- Joins the two steel sides of a steering column at the top, and carries a sheet-metal cover.
- The sides' inner faces are 216 mm apart. Their top edges slope down to the rear by about 15 degrees.
- The cover lies parallel to those edges, with its underside 5 mm above them.
- Two M6 screws come down through the cover, 160 mm apart and even about the middle. No nut can be reached.
- A steering shaft crosses the cover 108 mm behind the line of the screws and must stay free.
- Someone may lean on the cover with 300 N.
- 400 a year.

Two screws without nuts and a link between two plates come down to one flat strap with threads. I make it 216 mm long, 40 mm wide and 6 mm thick, laser-cut from S235, with two tapped M6 holes on its centre line.

Six millimetres gives the screws one diameter of thread. It also fills the 5 mm under the cover and laps the sides' edges by about 1 mm, so a corner weld joins each end while the cover lies flat on top.

A hand in the middle with 300 N gives at most 300 × 216 / 4 = 16 N m. The section modulus is 40 × 6² / 6 = 240 mm³, so the stress is 68 MPa, well within S235.

The strap reaches only 20 mm behind the screws, far from the steering shaft. Powder coat goes on after welding, with the threads masked.

CAD program (CadQuery, mm):

```python
"""Column top, drawn where it sits in the machine, sloping down to the rear.

The origin lies on the floor, under the axis about which the front wheel steers; z points up and +y to the rear.
BROW is the outer face of the sheet-metal cover, seen from the side as (y, z).
"""

import cadquery as cq

LEFT = (1, 0, 0)

PLATE_T = 6
COLUMN_X = 114
COLUMN_IN = COLUMN_X - PLATE_T
BROW = [(-244, 1197), (-198, 1264), (12, 1208), (12, 1170)]
BROW_T = 2
BROW_TOP = cq.Plane(
    origin=(0, *BROW[1]),
    xDir=LEFT,
    normal=cq.Vector(LEFT).cross(cq.Vector(0, *BROW[2]) - cq.Vector(0, *BROW[1])),
)
BROW_SCREWS = [(-80, 75), (80, 75)]

top = (
    cq.Workplane(BROW_TOP)
    .workplane(offset=-BROW_T - PLATE_T)
    .moveTo(0, 75)
    .rect(2 * COLUMN_IN, 40)
    .pushPoints(BROW_SCREWS)
    .circle(6 / 2)
    .extrude(PLATE_T)
)

result = top
```
